This stub axle drives one rear wheel of a pipe crawler, and passes torque on to a gear train. Positions are in mm outward from the hull's side.

- Bearings 12 x 28 x 8 at −8 to 0 and at 10 to 18.
- Spur gear between them: bore 12, 4 mm keyway, 8.5 long, ending at 10.
- Bevel gear inside the hull: bore 10, 3 mm keyway, back at −11, its bore reaching 12.8 further in. It goes on from inside, once the axle is in the hull.
- Two O-rings at 21.5 and 25.5 and a seal lip at 33, all for a 12 mm shaft. They are pushed on over the wheel's end.
- Wheel hub from 37 to 52: bore 10, 3 mm keyway, held by a screw in the axle's end.
- Torque 4 N m at peak, 53 rpm; 400 N across the axle, up to 62 out, when the crawler lands hard.
- Gritty sewage outside the seals.
- 400 a year.

Grit and sewage at the seals call for a stainless steel that hardens, so I turn the axle from 420, induction harden the seal land to about 54 HRC and grind it.

A collar 15.5 across and 1.5 wide sits between the inner bearing and the spur gear. With the gear's hub against the outer bearing, it fixes the axle both ways without a circlip.

The landing load bends the axle most at the outer bearing: 400 N × 48 mm = 19 N m, or 113 MPa in 12 mm. The key seats of spur gear and wheel see about the same.

Both ends step down to 10 mm. At the wheel's end this lets the seals pass clear of the key seat's edges, and a cone from 37 to 34 then spreads them onto the land. At the inner end the step is the bevel gear's shoulder. All three key seats lie in one line, so they are milled in one clamping. The outer end has a blind M4 thread.

The part in build123d (millimetres):

```python
"""Drive axle."""

from build123d import *

PITCH = {3: 0.5, 4: 0.7, 5: 0.8, 6: 1}
THREAD_DEPTH = {3: 6.5, 4: 8, 6: 11.5}  # of a blind hole
LEAD_IN = 0.3
BEARING_W = 8
KEYS = {12: (4, 2.5, 7.8), 10: (3, 1.8, 6.4), 6: (2, 1.2, 4)}  # DIN 6885, by shaft: width, depth in the shaft, axis to the hub's groove
AXLE_D, AXLE_END, COLLAR_D, COLLAR_W = 12, 52, 15.5, 1.5
WHEEL_SEAT_D, SEAL_RAMP = 10, (34, 37)  # the seals pass clear over the wheel's key seat, and ride up a cone
CROWN_SEAT_D, CROWN_SHOULDER, CROWN_SEAT_L = 10, -11, 12.5
AXLE_KEY, WHEEL_KEY, CROWN_KEY = (5.8, 8), (43.5, 12), (-17, 10)  # middle and length
X = Vector(1, 0, 0)
Z = Vector(0, 0, 1)
DOWN = (Align.CENTER, Align.CENTER, Align.MAX)


def facing(point, way=Z, x_dir=None):
    """A place whose z points along way; its x points up where it can."""
    return Location(Plane(point, x_dir or (X if abs(way.Z) > 0.9 else Z), way))


def on(points, way=Z):
    return Locations(*[facing(p, way) for p in points])


def turned(*corners):
    """Revolves an outline about Z. A corner is (diameter, z) or (diameter, z, chamfer)."""
    with BuildSketch(Plane.XZ) as outline:
        Polygon(*[(c[0] / 2, c[1]) for c in corners], align=None)
        for d, z, size in (c for c in corners if len(c) == 3):
            chamfer(outline.vertices().sort_by_distance((d / 2, z, 0))[0], size)
    revolve(outline.sketch, Axis.Z)


def bore(d, depth, lead_in=0):
    Cylinder(d / 2, depth, align=DOWN, mode=Mode.SUBTRACT)
    if lead_in:
        Cone(d / 2, d / 2 + lead_in, lead_in, align=DOWN, mode=Mode.SUBTRACT)


def tapped(d, deeper=0):
    """A blind thread; its core is drilled two pitches further."""
    bore(d, THREAD_DEPTH[d] + deeper)
    bore(d - PITCH[d], THREAD_DEPTH[d] + deeper + 2 * PITCH[d])


def key_seat(shaft, middle, length):
    """In a shaft along Z, on its +x side."""
    width, depth, _ = KEYS[shaft]
    with BuildSketch(Plane((shaft / 2 - depth, 0, middle), Z, X)) as seat:
        SlotOverall(length, width)
    extrude(seat.sketch, depth, mode=Mode.SUBTRACT)


driven = True

tip = CROWN_SHOULDER - CROWN_SEAT_L
inner = [(0, tip), (CROWN_SEAT_D - 0.02, tip, 0.5), (CROWN_SEAT_D - 0.02, CROWN_SHOULDER), (AXLE_D, CROWN_SHOULDER, LEAD_IN)] if driven else [(0, -BEARING_W - 1), (AXLE_D, -BEARING_W - 1, 0.5)]
with BuildPart() as axle:
    turned(*inner, (AXLE_D, 0), (COLLAR_D, 0), (COLLAR_D, COLLAR_W), (AXLE_D, COLLAR_W), (AXLE_D, SEAL_RAMP[0]),
           (WHEEL_SEAT_D - 0.02, SEAL_RAMP[1]), (WHEEL_SEAT_D - 0.02, AXLE_END, 0.5), (0, AXLE_END))
    key_seat(AXLE_D, *AXLE_KEY)
    key_seat(WHEEL_SEAT_D, *WHEEL_KEY)
    if driven:
        key_seat(CROWN_SEAT_D, *CROWN_KEY)
    with on([(0, 0, AXLE_END)]):
        tapped(4)

result = axle.part
```
